- Turns a robot arm through 90°, from its elbow joint into the forearm.
- Datum: where the joint's axis crosses the forearm's.
- Joint side: a spigot 96.9 mm in diameter. Its end lies 56 mm up the joint's axis, and the joint's housing, which turns against it, begins at 69 mm.
- Forearm side: a tube with a spigot 82.9 mm in diameter and 11.7 mm long, whose shoulder lies 81 mm out.
- Each spigot has eight radial M4 threads, 62 mm up and 75 mm out, for countersunk screws. A flat rubber band 12 mm wide covers the screws.
- Wires and their plugs pass through the inside.
- Worst load: 215 N m, when the joint's brake slips.
- Outdoors; 20 a year, without metal moulds.

A hollow bend with two different ends would waste most of a milled block, and halves would need a seam. Sand casting in A356 gives the shape in one piece, and a wooden pattern suits 20 a year.

The bend narrows smoothly from 108 to 94 mm across, with walls of about 7 mm. Strength asks for far less: at the smaller socket, 215 N m gives under 10 MPa before the screw holes. The foundry and the screws set the thickness.

Only the two ends are machined. Each gets a socket 12 mm deep, 97 or 83 mm in bore, with a 0.5 mm lead-in. Outside, a rebate 1.5 mm deep takes the rubber band. That leaves 4 mm of wall, enough to sink the M4 heads, which are 2.5 mm high. Eight screws share the torque at about 550 N each in the larger socket.

The model, in CadQuery:

```python
"""Elbow."""

import cadquery as cq
from math import cos, pi, sin

SHOULDER_Y = 138
FOREARM_Y = 7
BAND_T = 1.5
PORT_SCREWS = 8
LARGE_PORT = dict(r=54, bore=48.5, core=46, depth=12, screw=4, head=8.96)
ELBOW_PORT = dict(r=47, bore=41.5, core=39, depth=12, screw=4, head=8.96)
HEAD_SUNK = 0.25
LARGE_OUT = 63
ELBOW_UP, ELBOW_OUT, ELBOW_BEND, ELBOW_WALL = SHOULDER_Y - LARGE_OUT - FOREARM_Y, 81, 55, 5
ELBOW_PORTS = [
    (LARGE_PORT, cq.Location((0, 0, ELBOW_UP))),
    (ELBOW_PORT, cq.Location((ELBOW_OUT, 0, 0), (0, 1, 0), 90)),
]


def turned(section):
    """The solid of a section in x and z, turned about z."""
    return cq.Workplane("XZ").polyline(section).close().revolve(360, (0, 0), (0, 1))


def port_screw(port):
    """Countersunk screw hole, running inward along x from the band's seat."""
    seat, r, sink = port["r"] - BAND_T, port["screw"] / 2 + 0.1, port["head"] / 2 + HEAD_SUNK
    end = port["bore"] - 0.2
    return (
        cq.Workplane("XZ")
        .polyline([(seat + 1, 0), (seat + 1, sink + 1), (seat - sink + r, r), (end, r), (end, 0)])
        .close()
        .revolve(360, (0, 0), (1, 0))
        .translate((0, 0, -port["depth"] / 2))
    )


def cut_port(body, port, frame):
    """Bore with its lead-in, the rebate for the band, and the screw holes."""
    r, bore, depth = port["r"], port["bore"], port["depth"]
    tools = [
        turned([(0, -depth), (bore, -depth), (bore, -0.5), (bore + 0.5, 0), (0, 0)]),
        turned([(r - BAND_T, -depth), (r + 1, -depth), (r + 1, 0), (r - BAND_T, 0)]),
    ]
    screw = port_screw(port)
    for k in range(PORT_SCREWS):
        tools.append(screw.rotate((0, 0, 0), (0, 0, 1), 360 * (k + 0.5) / PORT_SCREWS))
    for tool in tools:
        body = body.cut(cq.Workplane(obj=tool.val().moved(frame)))
    return body


def elbow_bend(wall=0):
    """A quarter bend that narrows from the elbow joint to the forearm."""
    rings = []
    for k in range(7):
        share = (1 - cos(pi * k / 6)) / 2
        r = LARGE_PORT["r"] + (ELBOW_PORT["r"] - LARGE_PORT["r"]) * share - wall - 1.5 * sin(pi * k / 6)
        at = cq.Location((ELBOW_BEND, 0, ELBOW_BEND), (0, 1, 0), -15 * k) * cq.Location((-ELBOW_BEND, 0, 0))
        rings.append(cq.Wire.makeCircle(r - 0.5, cq.Vector(0, 0, 0), cq.Vector(0, 0, 1)).moved(at))
    return cq.Workplane(obj=cq.Solid.makeLoft(rings))


def with_ends(bend, up_r, out_r, past=0):
    """The bend with a straight round end towards each port."""
    up = cq.Workplane("XY", origin=(0, 0, ELBOW_BEND)).circle(up_r).extrude(ELBOW_UP + past - ELBOW_BEND)
    out = cq.Workplane("YZ", origin=(ELBOW_BEND, 0, 0)).circle(out_r).extrude(ELBOW_OUT + past - ELBOW_BEND)
    return bend.union(up).union(out)


elbow_skin = with_ends(elbow_bend(), LARGE_PORT["r"], ELBOW_PORT["r"])
elbow_room = with_ends(elbow_bend(ELBOW_WALL + 2), LARGE_PORT["core"], ELBOW_PORT["core"], past=1)

elbow = elbow_skin.cut(elbow_room)
for port, frame in ELBOW_PORTS:
    elbow = cut_port(elbow, port, frame)

result = elbow
```
